A toy robot knocks away table-tennis balls, 40 mm across and 3 g, with a part that spins on a motor's bare shaft. Distances are from the front of the motor's can.
- Shaft: plain, 2 mm, ending at 9 mm. A fixed boss, 6.1 mm across, surrounds it up to 1.6 mm.
- The shaft is level, 43 mm above the floor on which the ball rolls.
- A fixed bar crosses beyond the shaft's end at shaft height. It is 38.6 mm away in line with the shaft, and 0.23 mm nearer for every millimetre towards the robot. Keep at least 3 mm from it.
- Speed is about 3,900 rpm. The motor stalls at 1.8 mN m.
- Children push it on by thumb, before the motor is mounted beside the bar, and may get in its way.
- Imbalance should shake the motor with no more than 1.5 N.
- 10,000 a year.

A single blade reaches the ball with the least material. It sweeps a radius of 24 mm, down to 19 mm above the floor, and is 30 mm long. PP bends when it hits something, and moulding gives blade and hub in one piece.

A one-sided blade is out of balance by its own mass, so it is only 1.2 mm thick. About 7.5 g mm at 408 rad/s makes 1.3 N. Each end tapers by 3.5 mm towards the tip. That leaves 4.3 mm to the bar, where a square end would leave 0.9.

The hub is 5 mm across and stays 0.6 mm off the motor's boss. A 2.02 mm bore guides the shaft, and only the last 2.4 mm, at 1.94 mm, grip it. The push is then an estimated 50 N, which a thumb can manage. A shoulder stops the shaft. Three countersunk holes pierce the blade.

The model, in CadQuery:

```python
"""Paddle. Z runs outward along the shaft, from the hub's inner end, which is 2.2 mm in front of the motor's can."""

import cadquery as cq

LEAD_IN = 0.3
NOSE_H = 1.6
SHAFT_D = 2
SHAFT_OUT = 9
SHAFT_GRIP = 0.06
PADDLE_L, PADDLE_R, PADDLE_HUB, PADDLE_BLEND = 30, 24, 5, 1.5
PADDLE_T = 1.2  # thin, since the one-sided blade is out of balance by its own mass
PADDLE_TAPER, PADDLE_EDGE_R = 3.5, 0.4  # tapered at each end, so that the tip passes the fixed bar
PADDLE_HOLE, PADDLE_SINK, PADDLE_HOLE_R, PADDLE_HOLE_PITCH = 3, 4.6, 16, 8.5
PADDLE_GAP = 0.6
PADDLE_BORE, PADDLE_BORE_L = SHAFT_D + 0.02, SHAFT_OUT - NOSE_H - PADDLE_GAP  # it guides the shaft up to a shoulder
PADDLE_SEAT, PADDLE_SEAT_L = SHAFT_D - SHAFT_GRIP, 2.4  # only the bore's end grips, so that a thumb pushes it on, with about 50 N
PADDLE_NECK, PADDLE_CORE = 1.3, 2.6

outline = (
    cq.Workplane("XZ")
    .polyline([
        (-PADDLE_HUB, 0),
        (PADDLE_HUB, 0),
        (PADDLE_R, PADDLE_TAPER),
        (PADDLE_R, PADDLE_L - PADDLE_TAPER),
        (PADDLE_HUB, PADDLE_L),
        (-PADDLE_HUB, PADDLE_L),
    ])
    .close()
    .extrude(PADDLE_HUB, both=True)
    .edges("|Y").edges(">X").fillet(1.2)
    .edges("|Y").filter(lambda e: abs(e.Center().x - PADDLE_HUB) < 0.01).fillet(PADDLE_HUB)
)

bore = (
    cq.Workplane("XZ")
    .polyline([
        (0, 0),
        (PADDLE_BORE / 2 + LEAD_IN, 0),
        (PADDLE_BORE / 2, LEAD_IN),
        (PADDLE_BORE / 2, PADDLE_BORE_L - PADDLE_SEAT_L),
        (PADDLE_SEAT / 2, PADDLE_BORE_L - PADDLE_SEAT_L),
        (PADDLE_SEAT / 2, PADDLE_BORE_L),
        (PADDLE_NECK / 2, PADDLE_BORE_L),
        (PADDLE_CORE / 2, PADDLE_L),
        (0, PADDLE_L),
    ])
    .close()
    .revolve(360, (0, 0, 0), (0, 1, 0))
)

blade = cq.Workplane("XY").box(PADDLE_R + 1, PADDLE_T, PADDLE_L, centered=(False, True, False))
paddle = (
    cq.Workplane("XY")
    .circle(PADDLE_HUB / 2)
    .extrude(PADDLE_L)
    .union(blade)
    .edges("|Z")
    .filter(lambda e: 0 < e.Center().x < PADDLE_HUB and abs(e.Center().y) > 0.1)
    .fillet(PADDLE_BLEND)
    .intersect(outline)
    .edges()
    .filter(lambda e: e.Center().x > PADDLE_HUB and e.BoundingBox().ylen < 0.01)
    .fillet(PADDLE_EDGE_R)
)

hole_plane = cq.Plane(origin=(PADDLE_HOLE_R, PADDLE_T / 2, PADDLE_L / 2), xDir=(0, 0, 1), normal=(0, 1, 0))
paddle = (
    paddle.copyWorkplane(cq.Workplane(hole_plane))
    .rarray(PADDLE_HOLE_PITCH, 1, 3, 1)
    .cskHole(PADDLE_HOLE, PADDLE_SINK, 130)
    .cut(bore)
)

result = paddle
```
